This plate closes the top of a turntable's drum, carries the slewing ring above and has the drive hung below. Five are made a year.

Datum: drum axis and plate underside, with x toward the drive.

- Shell below: 900 mm outside, 10 mm wall, with eight ribs inside it.
- Ring above: 904 mm outside, 808.1 mm centring bore, 24 M12 × 50 screws on 856 mm from 0°, with a 32 mm grip.
- Drive: pinion 126 mm over its tips, at x = 285. It must pass up through the plate. Four M10 screws at x = 270 and 345, y = ±105.
- A 60 mm shaft turns on the axis.
- From below: M4 at (0, ±58), M6 at (±45, ±120). An M12 × 1 switch at (−190, 0).
- Loads: 11.4 kN weight, 4.7 kN·m tipping, 4.1 kN at the pinion.

The ring needs a flat, true seat, and a welded drum does not supply one. I start from a 25 mm S235 disc of 900 mm, laser cut and welded to the shell, and machine the seat only afterwards.

Milling 3 mm off the rim leaves a seat 22 mm thick round a spigot of 808 mm. Seat and spigot come from one set-up, so the ring is centred as well as level. The ring's screws reach 18 mm into the plate, one and a half diameters, in threads cut right through.

The drive's opening is 134 mm, which lets the 126 mm pinion through with 4 mm all round, so the drive can be removed complete. The centre hole is 70 mm and clears the shaft by 5 mm. The small M4 and M6 threads are blind, from below.

CAD program (CadQuery, mm):

```python
"""Drum head."""

import cadquery as cq


def corners(length, width):
    return [(x, y) for x in (-length / 2, length / 2) for y in (-width / 2, width / 2)]


PITCH = {4: 0.7, 6: 1}
TAP_DRILL = {4: 3.3, 6: 5}
MILL_STOCK = 3
DRUM_D = 900
HEAD_T = 25
RACE_D = 808
RING_Z = HEAD_T - MILL_STOCK
AZ_MODULE = 6
RING_TEETH = 114
AZ_TEETH = 19
AZ_CENTRE = AZ_MODULE * (RING_TEETH - AZ_TEETH) / 2
AZ_PLATE_BOLTS = [(x, y) for x in (-15, 60) for y in (-105, 105)]
AZ_OPENING = 134
CENTRE_D = 60
ENCODER_SPAN = 116
HANGER_HOLES = corners(240, 90)
SWITCH_D = 12
HOME_AT = (-190, 0)


def bore(body, points, d, depth):
    """Holes from the underside upwards."""
    return body.cut(cq.Workplane("XY").pushPoints(points).circle(d / 2).extrude(depth))


def tap(body, points, m, depth):
    """Blind threads, drilled three pitches deeper."""
    body = bore(body, points, m, depth)
    return bore(body, points, TAP_DRILL[m], depth + 3 * PITCH[m])


hole = CENTRE_D + 10
part = (
    cq.Workplane("XY")
    .circle(DRUM_D / 2)
    .extrude(RING_Z)
    .faces(">Z")
    .workplane()
    .circle(RACE_D / 2)
    .extrude(HEAD_T - RING_Z)
    .faces(">Z")
    .edges()
    .chamfer(0.5)
)
part = bore(part, [(0, 0)], hole, HEAD_T)
part = part.cut(cq.Workplane("XY").polarArray(856 / 2, 0, 360, 24).circle(12 / 2).extrude(HEAD_T))
part = bore(part, [(AZ_CENTRE, 0)], AZ_OPENING, HEAD_T)
part = bore(part, [(AZ_CENTRE + x, y) for x, y in AZ_PLATE_BOLTS], 10, HEAD_T)
part = bore(part, [HOME_AT], SWITCH_D, HEAD_T)
part = tap(part, [(0, ENCODER_SPAN / 2), (0, -ENCODER_SPAN / 2)], 4, 10)
part = tap(part, [(y, x) for x, y in HANGER_HOLES], 6, 14)

result = part
```
